- Job: carries a taped 150 mm wafer on the turning table of a dicing saw, and spreads suction under a porous plate. It lifts off without tools.
- Heights are measured down from the face that carries the tape; radii from the table's axis.
- Porous plate: 147.8 mm across, 6 mm thick, bonded in with its top at 0. The whole face under the wafer must be flat within 0.005 mm.
- Table: flat face at 18 mm, out to radius 62, with suction grooves at radii 33 and 51 that hold this part down. Central recess 46 mm across, 5 mm deep, root radius 0.7, its mouth not chamfered; suction arrives through a 6 mm hole in its floor.
- The tape runs out to a film frame of 194 mm bore, whose underside lies at 3 mm.
- Room: clamps stand beyond radius 89; brackets outside radius 63.5 rise to 19.5 mm.
- Load: 80 kPa suction. Water and silicon slurry.
- 120 a year.

Every face that matters is round, so I turn it, from 304 stainless, which stands the slurry.

The seat is 148 mm across and 6 deep, which leaves 0.1 mm round the plate for adhesive. Three ring grooves in its floor, 3 wide and 1.5 deep, are joined by a cross to the 6 mm bore, so suction reaches the whole plate. It presses with 0.08 x π/4 x 148² = 1,380 N; 12 mm of floor lies under the seat, 10.5 at the grooves, 10 where the cross passes over the relief round the boss, and 9 outside radius 63.

Below, a 45.96 mm boss centres the part with 0.04 mm of play. It is 4.5 mm long in the 5 mm recess, so it stays off the recess's floor. A 1 mm chamfer clears the root radius.

The corner where the boss meets the underside can't be turned sharp. A tool with a 0.4 mm nose leaves its radius there, and on a plain underside the sharp mouth of the recess would catch on it and hold the part nearly 0.3 mm off the table's face. So the underside has a relief groove round the boss, 2 mm wide and 0.5 deep. It takes the radius with 0.1 to spare, and the part rests on its flat underside. The groove ends at radius 25, well inside the table's first suction groove.

A level rim out to 160 mm seals against the tape and is finished flat with the plate. From there a bevel drops 4 mm in 8. The tape falls only 3 mm in 17, so it stays clear of the 176 mm edge. The overhang's underside, at 15 mm, passes 4.5 above the brackets.

The model, in build123d:

```python
"""Chuck body."""

from build123d import *

WAFER_D, CHUCK_FACE_D, CHUCK_D, CHUCK_H = 150, 160, 176, 18
Z = Vector(0, 0, 1)
CUT = Mode.SUBTRACT


def both(half, middle=0):
    return middle - half, middle + half


def rectangle(us, vs, r=0):
    return [(us[0], vs[0], r), (us[1], vs[0], r), (us[1], vs[1], r), (us[0], vs[1], r)]


def outline(points):
    """A sketch through corners (u, v) or (u, v, radius)."""
    with BuildSketch() as sketch:
        Polygon(*[point[:2] for point in points], align=None)
        for u, v, r in (point for point in points if len(point) > 2 and point[2]):
            fillet(sketch.vertices().sort_by_distance((u, v, 0))[0], r)
    return sketch.sketch


def block(xs, ys, zs, mode=Mode.ADD):
    with Locations((min(xs), min(ys), min(zs))):
        Box(abs(xs[1] - xs[0]), abs(ys[1] - ys[0]), abs(zs[1] - zs[0]), align=Align.MIN, mode=mode)


def turned(profile, axis=Z, mode=Mode.ADD):
    """Revolves corners (radius, height) about the piece's Z or Y."""
    revolve((Plane.XZ if axis == Z else Plane.XY) * outline(profile), Axis((0, 0, 0), axis), mode=mode)


BOSS_D = 46
VACUUM_D = 6
BASE_FACE_R = 63
CHUCK_GROOVES = (21.5, 41.5, 61.5)
RELIEF_W, RELIEF_H, NOSE_R = 2, 0.5, 0.4  # groove round the boss, deeper than the radius that the tool's nose leaves

seat, boss = WAFER_D / 2 - 1, BOSS_D / 2 - 0.02  # wafer 150
with BuildPart() as p:
    turned([(VACUUM_D / 2, -CHUCK_H - 4.5), (boss - 1, -CHUCK_H - 4.5), (boss, -CHUCK_H - 3.5), (boss, RELIEF_H - CHUCK_H, NOSE_R),
            (boss + RELIEF_W, RELIEF_H - CHUCK_H, NOSE_R), (boss + RELIEF_W, -CHUCK_H), (BASE_FACE_R, -CHUCK_H), (BASE_FACE_R, -15), (CHUCK_D / 2, -15),
            (CHUCK_D / 2, -4), (CHUCK_FACE_D / 2, 0), (seat, 0), (seat, -6), (VACUUM_D / 2, -6)])
    for r in CHUCK_GROOVES:  # suction grooves under the plate
        turned(rectangle(both(1.5, r), (-7.5, -6)), mode=CUT)
    block(both(r), both(1.5), (-7.5, -6), CUT)
    block(both(1.5), both(r), (-7.5, -6), CUT)

result = p.part
```
